On the cart of a petrol pressure washer, the frame tube (35 x 1.5 mm) ends open on each side at the rear, and this piece carries on from there to hold a removable handle leg. Measured up the tube's axis from its end, the leg, also a 35 mm tube, begins at 101 mm, and an M8 carriage bolt with an 8 mm square neck draws it outwards at 148 mm; the leg's axis lies 11.8 mm inboard of the frame tube's, and the leg must not swing about the bolt. Lifting the cart puts 40 N m into the piece at the tube's end, bending it fore and aft, outdoors and in spray, and 12,000 are needed a year.

The leg has to be located by one bolt, so the piece itself must stop it from turning. A half-round channel, open inboard, does this: its inner edges stand 25.8 mm apart, and the 35 mm leg wedges onto both when the bolt pulls.

I press it from 3 mm S235 sheet, which welds easily to the frame and takes powder coat. Its outside radius of 15.9 mm slips into the tube's 32 mm bore with 0.1 mm to spare, and 20 mm of it goes inside. It is 190 mm long in all, so it runs 22 mm past the bolt and the leg rests on 69 mm of edge.

Fore and aft the half ring has a section modulus of about 895 mm3, so 40 N m gives 45 MPa, far below the yield of 235 MPa. A 9 mm square hole takes the bolt's neck and keeps the bolt from turning while it is tightened.

CAD program (FreeCAD, mm):

```python
"""Channel. The origin is on the frame tube's axis at the bolt, 148 mm above the tube's end; x runs up the tube and z outboard.

TUBE_END, CLAMP_AT and CHANNEL_END count up the tube from the corner of its bend, 135 mm below its end.
"""

import FreeCAD as App
import Part
from FreeCAD import Vector

TUBE_END = 135
CLAMP_AT = 283
CHANNEL_END = 305
CHANNEL_R, CHANNEL_T, CHANNEL_IN = 15.9, 3, 20
SQUARE_HOLE = 9

inner_r = CHANNEL_R - CHANNEL_T
start = TUBE_END - CHANNEL_IN - CLAMP_AT

profile = Part.Wire([
    Part.Arc(Vector(start, CHANNEL_R, 0), Vector(start, 0, CHANNEL_R), Vector(start, -CHANNEL_R, 0)).toShape(),
    Part.LineSegment(Vector(start, -CHANNEL_R, 0), Vector(start, -inner_r, 0)).toShape(),
    Part.Arc(Vector(start, -inner_r, 0), Vector(start, 0, inner_r), Vector(start, inner_r, 0)).toShape(),
    Part.LineSegment(Vector(start, inner_r, 0), Vector(start, CHANNEL_R, 0)).toShape(),
])
channel = Part.Face(profile).extrude(Vector(CHANNEL_END - TUBE_END + CHANNEL_IN, 0, 0))

square_hole = Part.makeBox(
    SQUARE_HOLE, SQUARE_HOLE, 3 * CHANNEL_R,
    Vector(-SQUARE_HOLE / 2, -SQUARE_HOLE / 2, -3 * CHANNEL_R / 2),
)
channel = channel.cut(square_hole)  # for the carriage bolt's neck

result = channel
Part.show(result)
```
